- Window in the underside of a toy quadcopter's arm, which spreads a lamp's light downward and holds the lamp.
- Datum: the aircraft's centre on the ground; distances run along the arm, z is up, all in mm.
- Arm: a curved skin, 1 thick, supplied as a surface. It has an oval hole 15.5 x 5.8, centred 48.3 out, long axis along the arm.
- Lamp: 3 across, 4.2 long below a flange of 3.8 x 1; it points down, 47.5 out, with the flange's underside at z 23.7.
- Leads of 0.5 pass the lamp on both sides, 3 from the arm's middle, at z 22.
- The lens goes in from inside the arm, before anything else.
- No load but its own weight and knocks; fresh water, sun.
- 400,000 a year.

Clear polystyrene is enough here: the lens must pass light, mould cheaply in large numbers and take glue, and the arm round it takes the loads.

Its outer face follows the arm's skin, so it lies flush, with 0.1 mm of play in the oval hole. A spine 3.6 mm wide runs along the inside. Its ends are wider than the oval's tapering ends, so they seat on the arm's inner face, the lens cannot fall through and the glue has a ledge.

A round socket rises from the spine to z 23.7 and carries the lamp's flange. It is 4.85 mm across at its mouth, which leaves about 0.3 mm to the leads on each side. The bore is 4.5 mm deep, 0.3 mm more than the lamp needs, and flares at the top to guide it in.

The inboard end is cut flat, 0.4 mm short of the hole's end, so the stub of the moulding gate does not foul the arm.

The part in CadQuery (millimetres):

```python
"""Lamp lens."""

import math
import cadquery as cq

SPACING = 90  # motor to motor
POD = SPACING / math.sqrt(2)  # centre to a motor
SEAM = 23.5  # height at which the shells meet
WALL = 1.0
WAIST = 22.7  # centre to the rim between two arms
RIM = ((32, 8.2), (54, 5.2), (64.6, 7.5), (72.6, 0))
KEEL = ((28, 14.6, 0.73, 0.26, 1), (54, 18.8, 0.6, 0.4, 1), (POD, 19.5, 0.65, 0.25, 1), (POD, 19.5, 0.65, 0.25, 1))
KEEL_TOP = (14.3, 0.005, 0.9, 0.8)
LENS_AT, LENS_L, LENS_W, GLUE, GATE_FLAT = 48.3, 15.5, 5.8, 0.05, 0.4
LENS_PLAY, SPINE_W, SPINE_OUT = 0.1, 3.6, 0.5  # the ends of a spine seat the lens on the inside of the arm
LAMP_AT = 47.5
LAMP_D = 3
LAMP_H = 5.2
LAMP_SEAT = 23.7
BELLY_Z = 13
UP = cq.Vector(0, 0, 1)
SECTIONS = 9  # curves through which a patch of skin is lofted


def half_arm(inset):
    """Control nets of the two patches of skin beside the lens, on one side of an arm that lies along x."""
    top_z, fall, upright, crown = KEEL_TOP
    top = cq.Vector(0, 0, top_z + inset)

    def flank(rim, crest, share):
        rise = share * (crest.z - SEAM)
        return rim + UP * rise + cq.Vector(crest.x - rim.x, crest.y - rim.y, 0).normalized() * (abs(rise) * 0.05)

    sections = []
    for (u, v), (crest_u, crest_z, steep, inward, high) in zip(RIM, KEEL):
        rim = cq.Vector(u, v - inset * 1.03, SEAM) if v else cq.Vector(u - inset, 0, SEAM)
        crest = cq.Vector(crest_u, 0, crest_z + inset * 1.04)
        shoulder = rim + (crest - rim) * inward + UP * ((crest.z - SEAM) * (high - inward))
        sections.append([rim, flank(rim, crest, steep), shoulder, crest])
    root, neck, bulge, tip = sections

    # The waist is shared with the next arm, and the skin runs through it without a crease
    rim = cq.Vector(1, 1, 0).normalized() * (WAIST - inset) + UP * SEAM
    shoulder = top + cq.Vector(1, 1, 2 * fall).normalized() * (crown * (WAIST - inset))
    waist = [rim, flank(rim, top, upright), shoulder, top]

    steps = (21, RIM[1][0] - RIM[0][0], RIM[2][0] - RIM[1][0])
    columns = []
    for w, r, n, b, t in zip(waist, root, neck, bulge, tip):
        before, after = (r - w).y / steps[0], (n - r).y / steps[1]
        at_root = (n - w) * (1 / (steps[0] + steps[1]))
        at_neck = (b - r) * (1 / (steps[1] + steps[2]))
        across = 2 * before * after / (before + after) if before * after > 1e-9 else 0
        at_root = cq.Vector(at_root.x, across, at_root.z)
        at_neck = cq.Vector(at_neck.x, 0, at_neck.z)
        at_bulge = cq.Vector((t - b).x * 0.55, 0, 0)
        columns.append([r, r + at_root * (steps[1] / 3), n - at_neck * (steps[1] / 3),
                        n, n + at_neck * (steps[2] / 3), b - at_bulge, b])
    grid = [list(row) for row in zip(*columns)]
    return [grid[k:k + 4] for k in (0, 3)]


def section(net, t):
    """The outline of half an arm at t along a patch: its skin, the middle of the arm and the seam."""
    weights = ((1 - t) ** 3, 3 * t * (1 - t) ** 2, 3 * t ** 2 * (1 - t), t ** 3)
    points = [sum((p * w for p, w in zip(column, weights)), cq.Vector(0, 0, 0)) for column in zip(*net)]
    rim, crest = points[0], points[-1]
    middle = cq.Vector(crest.x, 0, SEAM)
    return cq.Wire.assembleEdges([
        cq.Edge.makeBezier(points),
        cq.Edge.makeLine(crest, middle),
        cq.Edge.makeLine(middle, rim),
    ])


def keel(inset=0.0):
    """The skin of the lower hull around the lens, moved inward by inset."""
    faces = []
    for net in half_arm(inset):
        half = cq.Solid.makeLoft([section(net, k / (SECTIONS - 1)) for k in range(SECTIONS)])
        faces.append(max(half.Faces(), key=lambda face: face.Area()))  # the skin is the largest face
    return cq.Shell.makeShell(faces + [face.mirror("XZ") for face in faces])


def layers(body, *insets):
    """The pieces of a body between the skins at these insets, from the lowest up."""
    pieces = body.split(*(keel(inset) for inset in insets)).Solids()
    return sorted(pieces, key=lambda piece: piece.Center().z)


def oval(gap=0.0):
    """The outline of a lamp lens, on an arm that lies along x."""
    return (
        cq.Workplane("XY", origin=(LENS_AT, 0, BELLY_Z))
        .ellipse(LENS_L / 2 - gap, LENS_W / 2 - gap)
        .extrude(SEAM - BELLY_Z - 1)
    )


def spine():
    return cq.Workplane("XY", origin=(LENS_AT, 0, BELLY_Z)).box(
        LENS_L + 2 * SPINE_OUT, SPINE_W, SEAM - BELLY_Z - 1, centered=(True, True, False)
    )


def make_lamp_lens():
    lens = cq.Workplane(obj=layers(oval(LENS_PLAY).val(), 0, WALL + 2 * GLUE)[1])
    lens = lens.union(cq.Workplane(obj=layers(spine().val(), WALL + GLUE, 2 * WALL)[1]))

    # room for the gate's stub
    gate = LENS_AT - LENS_L / 2 + GATE_FLAT
    lens = lens.intersect(cq.Workplane("YZ", origin=(gate, 0, 0)).rect(60, 60).extrude(30))

    # the lamp's socket
    height = LAMP_SEAT - BELLY_Z
    radius = (LAMP_D + 1.85) / 2
    post = cq.Solid.makeCone(
        radius + height * math.tan(math.radians(0.6)), radius, height, cq.Vector(LAMP_AT, 0, BELLY_Z), UP
    )
    lens = lens.union(cq.Workplane(obj=layers(post, WALL / 2)[-1]))
    bore = (
        cq.Workplane("XZ", origin=(LAMP_AT, 0, 0))
        .polyline([
            (0, LAMP_SEAT - LAMP_H + 0.7),
            (LAMP_D / 2 + 0.02, LAMP_SEAT - LAMP_H + 0.7),
            (LAMP_D / 2 + GLUE + 0.01, LAMP_SEAT - 0.3),
            (LAMP_D / 2 + 0.2, LAMP_SEAT),
            (0, LAMP_SEAT),
        ])
        .close()
        .revolve(360, (0, 0, 0), (0, 1, 0))
    )
    return lens.cut(bore)


result = make_lamp_lens()
```
